In a C-shaped spot welding gun, a pair of these parts, one on each side, ties the actuator's housing to the fixed arm; 6,000 a year. Take as datum the electrode's axis at the upper row of housing screws, with x away from the fixed arm. The housing has M10 threads at x −60 and 10, at heights 0 and −54. The fixed arm, brought out to the same plane by spacers with insulating washers on their ends, has M10 threads at x −245, heights −30 and −84. The screws there pass through insulating bushes of 13.3 mm outside diameter, as no welding current may cross. The electrode pushes with up to 8 kN, shared by the pair. Another plate ends at height 30 above the housing screws.

The housing and the washers on the spacers end in one plane, so a flat plate does the job. Laser cutting suits its tapered outline. I choose 9.53 mm 6061-T6 because the gun hangs at the end of a robot, where mass costs most.

If the pair took the whole force, each plate would carry 4 kN over 245 mm, or 980 N·m at the fixed arm. The plate is deepest there, about 108 mm. Less its two holes, the section modulus is 15 cm³ and the stress 65 MPa. Towards the electrode it narrows to 96 mm. Its top edge stays 8 mm below the other plate.

The housing holes are 11 mm. Those at the fixed arm are 13.5 mm, to take the insulating bushes. The rear screws hold by friction and may slip once by about 0.1 mm at peak force. The load always pushes the same way, so they should then stay put.

The part in CadQuery (millimetres):

```python
"""Gun tie plate. The brief's datum, the electrode's axis at the upper row of housing screws, is at (655, -228) here; x runs the same way, and y is the height."""

import cadquery as cq

CLEARANCE = {4: 4.5, 5: 5.5, 6: 6.6, 8: 9, 10: 11, 12: 13.5, 16: 17.5}

GUN_SHEET = 9.53

LOWER_SCREWS = [(x, z) for x in (595, 665) for z in (-228, -282)]
SPACER_SCREWS = [(410, -258), (410, -312)]
BUSHED = {10: 13.5, 12: 15.5}

result = (
    cq.Workplane("XY")
    .polyline([(390, -232), (560, -206), (685, -206), (685, -302), (560, -302), (390, -342)])
    .close()
    .extrude(GUN_SHEET)
    .edges("|Z").edges("not(<X or >X)").fillet(40)
    .edges("|Z").edges("<X or >X").fillet(8)
    .faces(">Z").workplane(origin=(0, 0, GUN_SHEET))
    .pushPoints(LOWER_SCREWS).hole(CLEARANCE[10])
    .pushPoints(SPACER_SCREWS).hole(BUSHED[10])
)
```
